Rubber bands hold the wing on our foam aeroplane, and each hooks over an anchor at the side of the body. Please design that anchor; there are four on each aeroplane, so 20,000 a year.

Datum is the flat seat on the body's side, with the axis pointing outward.
- A carbon tube, 6 mm outside and 4 mm inside, stands 15 mm out of the seat on that axis.
- The seat is clear over a 14 mm circle.
- Two bands hook on side by side, centred 5.5 and 11.5 mm from the seat. Each is a pair of 2.4 mm strands, 5 mm wide in all.

In a 4 g pull-up the two bands together pull with 40 N across the axis. Crews hook them on by hand, in all weathers and strong sun.

The tube can carry the load itself: 40 N at a mean 8.5 mm gives 340 N mm, or 20 MPa in its section. The anchor therefore only has to keep the bands in place, cover the tube's end and bear on the seat.

At 20,000 a year it is injection moulded, in ASA because it lives in the sun.

It is a spool, 9 mm across and 13 mm long, which takes both bands with about 1 mm to spare at each end. The flange and the cap are 13 mm across, so they stand 2 mm above the spool and stop the bands from slipping off. The flange fits inside the 14 mm seat.

The bore is blind, a close fit on the 6 mm tube and slightly wider at its mouth, so the core draws out and the tube starts easily. At 6.06 mm or more it does not grip the tube, so the anchor is glued to the tube and to the seat. About 1.4 mm of wall is left round it. The cap is domed, and small fillets ease the spool's corners.

CAD program (FreeCAD, mm):

```python
"""Band anchor."""

import math

import FreeCAD as App
import Part
from FreeCAD import Vector

DOWEL_D = 6
ANCHOR_FLANGE, ANCHOR_SPOOL, ANCHOR_CAP = (13, 2), (9, 13), (13, 2.4)  # diameter, length
ANCHOR_LONG = ANCHOR_FLANGE[1] + ANCHOR_SPOOL[1] + ANCHOR_CAP[1]

(flange, lip), (spool, long), (cap, _) = ANCHOR_FLANGE, ANCHOR_SPOOL, ANCHOR_CAP
bore, neck = DOWEL_D / 2 + 0.05, lip + long


def round_corner(before, corner, after, radius):
    """Start, middle and end of the arc that rounds a corner."""
    a = (before - corner).normalize()
    b = (after - corner).normalize()
    half = a.getAngle(b) / 2
    reach = radius / math.tan(half)
    middle = corner + (a + b).normalize() * (radius / math.sin(half) - radius)
    return corner + a * reach, middle, corner + b * reach


points = [Vector(x, 0, z) for x, z in (
    (0, neck + 0.7), (bore - 0.02, neck + 0.7), (bore + 0.13, 0.5), (bore + 0.6, 0),
    (flange / 2, 0), (flange / 2, lip - 0.4), (spool / 2, lip), (spool / 2, neck),
    (cap / 2, neck + 0.2), (cap / 2, neck + 1.2))]

section = []
start = points[0]
for before, corner, after in zip(points, points[1:], points[2:]):
    if abs(corner.x - spool / 2) < 0.01 or abs(corner.x - bore) < 0.05:
        first, middle, last = round_corner(before, corner, after, 0.4)
        section.append(Part.LineSegment(start, first).toShape())
        section.append(Part.Arc(first, middle, last).toShape())
        start = last
    else:
        section.append(Part.LineSegment(start, corner).toShape())
        start = corner
section.append(Part.LineSegment(start, points[-1]).toShape())

# domed top, level at the axis
top = Vector(0, 0, ANCHOR_LONG)
rise = ANCHOR_LONG - (neck + 1.2)
dome = ((cap / 2) ** 2 + rise ** 2) / (2 * rise)
half = math.asin(cap / 2 / dome) / 2
middle = Vector(dome * math.sin(half), 0, ANCHOR_LONG - dome + dome * math.cos(half))
section.append(Part.Arc(points[-1], middle, top).toShape())
section.append(Part.LineSegment(top, points[0]).toShape())

result = Part.Face(Part.Wire(section)).revolve(Vector(0, 0, 0), Vector(0, 0, 1), 360)
Part.show(result)
```
